- Body of a double-acting air cylinder with two parallel rods, which moves a box by 130 mm on a training station.
- Datum: the face that the rods leave, midway between them. The rods are 20 mm apart.
- Two pistons, 10 mm in diameter and 17 mm long, with O-rings. Each must stop 15 mm from either end.
- Four screwed-in end pieces: M12 x 1, reaching 14 mm in, with a 10.7 mm spigot and an O-ring in a 12.8 mm mouth under the head.
- Two M5 air fittings on the right side; each must feed both pistons.
- Mounted by M4 screws 31 and 146 mm behind the datum. M3 position switches sit on top, 23.5 mm from each end.
- Room: 21 mm high, and 29 mm to the left of the middle.
- Air at up to 0.6 MPa. Trainees change the seals. 30 a year.

The length follows from the stroke: 130 + 17 for the piston + 2 x 15 at the ends = 177 mm. One 6063 profile of 42 x 17 mm, extruded with both bores, replaces two tubes and a frame. It is sawn to length.

The bores are extruded at 9.7 mm, then broached and burnished right through to 10 mm. Hard anodising gives the sliding O-rings a surface that lasts. Each end is widened to 10.7 mm for 19.5 mm, and a 15 degree cone leads down to the bore, so a trainee can push a piston in without cutting its seal.

The air ports lie 16.5 mm from each end, just beyond the end pieces. From each, a 2.5 mm drilling crosses the first bore and reaches the second, so one fitting feeds both.

The mounting holes pass through the 10 mm web between the bores and leave 2.75 mm on each side. Above the bores the wall is 3.5 mm. At the 12.8 mm mouths 2.1 mm is left, which 0.6 MPa stresses by 0.6 x 6.4 / 2.1 = 1.8 MPa.

CAD program (OpenSCAD, mm):

```openscad
// Transfer cylinder body. Its origin is on the rear end, midway between the bores; the rods leave at z = 177, and y is up.

$fn = 96;
eps = 0.01;

PITCH = [[3, 0.5], [5, 0.8], [12, 1]];  // M12 is a fine thread
CLEAR_M4 = 4.5;
GLAND_IN = 14;
GLAND_RELIEF = 2.5;
GLAND_TAP = 9.5;
PORT_AT = 16.5;
GLAND_SEAT = 19.5;
SMALL_BORE = 10;
SMALL_SEAT = 10.7;
SMALL_MOUTH = 12.8;
SMALL_THREAD = 12;
SMALL_PITCH = 20;
SMALL_PISTON = 17;
SMALL_DRILLING = 2.5;
LEAD_IN = 0.4;
SEAL_LEAD = 15;
MAGNET_L = 3;
BUMPER_T = 1;
PISTON_IN = GLAND_IN + BUMPER_T;
REED_LUG = 7;
TWIN_W = 42;
TWIN_T = 17;
TWIN_R = 1.5;
TWIN_MOUNT = 31;
TWIN_REED = PISTON_IN + MAGNET_L / 2 + REED_LUG;
TRANSFER_STROKE = 130;

function twin_length(stroke) = stroke + 2 * PISTON_IN + SMALL_PISTON;

function sides(half) = [-half, half];

// A hole from the origin along +z. A blind one ends in the drill's point, a tapped one two pitches under its thread.
module hole(d, depth, tap = false, blind = false, sink = 0) {
    pitch = lookup(d, PITCH);
    core = tap ? d - pitch : d;
    full = tap && blind ? depth + 2 * pitch : depth;
    rotate_extrude()
        polygon([
            [0, -eps],
            each sink > 0
                ? [[sink / 2 + eps, -eps], [d / 2, (sink - d) / 2]]
                : [[d / 2, -eps]],
            [d / 2, depth],
            if (full > depth) each [[core / 2, depth], [core / 2, full]],
            [0, blind ? full + 0.3 * core : full]
        ]);
}

module barrel_section(wide, thick) {
    offset(r = TWIN_R)
        square([wide - 2 * TWIN_R, thick - 2 * TWIN_R], center = true);
}

// A bore and its gland seats, with a lead-in for the piston's seal from each seat.
module barrel_bore(length) {
    seat = SMALL_SEAT / 2;
    bore = SMALL_BORE / 2;
    inner = round(10 * (GLAND_SEAT + (seat - bore) / tan(SEAL_LEAD))) / 10;
    rotate_extrude()
        polygon([
            [0, -eps],
            [seat, -eps],
            [seat, GLAND_SEAT],
            [bore, inner],
            [bore, length - inner],
            [seat, length - GLAND_SEAT],
            [seat, length + eps],
            [0, length + eps]
        ]);
}

module gland_mouth() {
    hole(SMALL_THREAD, GLAND_TAP, tap = true, blind = true);
    hole(SMALL_MOUTH, GLAND_RELIEF + 0.5, blind = true, sink = SMALL_MOUTH + 2 * LEAD_IN);
}

// Two bores along z, each broached and burnished right through. At each end an M5 port links both, in the gland seats, which are wider than a piston's seal.
module bore_barrel(length, wide) {
    for (x = sides(SMALL_PITCH / 2))
        translate([x, 0, 0]) {
            barrel_bore(length);
            gland_mouth();
            translate([0, 0, length])
                rotate([180, 0, 0])
                    gland_mouth();
        }
    for (z = [PORT_AT, length - PORT_AT])
        translate([wide / 2, 0, z])
            rotate([0, -90, 0]) {
                hole(SMALL_DRILLING, (wide + SMALL_PITCH) / 2);
                hole(5, (wide - SMALL_PITCH) / 2 - 2.5, tap = true);
            }
}

stroke = TRANSFER_STROKE;

length = twin_length(stroke);

difference() {
    linear_extrude(length)
        barrel_section(TWIN_W, TWIN_T);
    bore_barrel(length, TWIN_W);
    for (z = [TWIN_MOUNT, length - TWIN_MOUNT])
        translate([0, TWIN_T / 2, z])
            rotate([90, 0, 0])
                hole(CLEAR_M4, TWIN_T + eps);
    for (z = [TWIN_REED, length - TWIN_REED])
        translate([0, TWIN_T / 2, z])
            rotate([90, 0, 0])
                hole(3, 7, tap = true, blind = true);
}
```
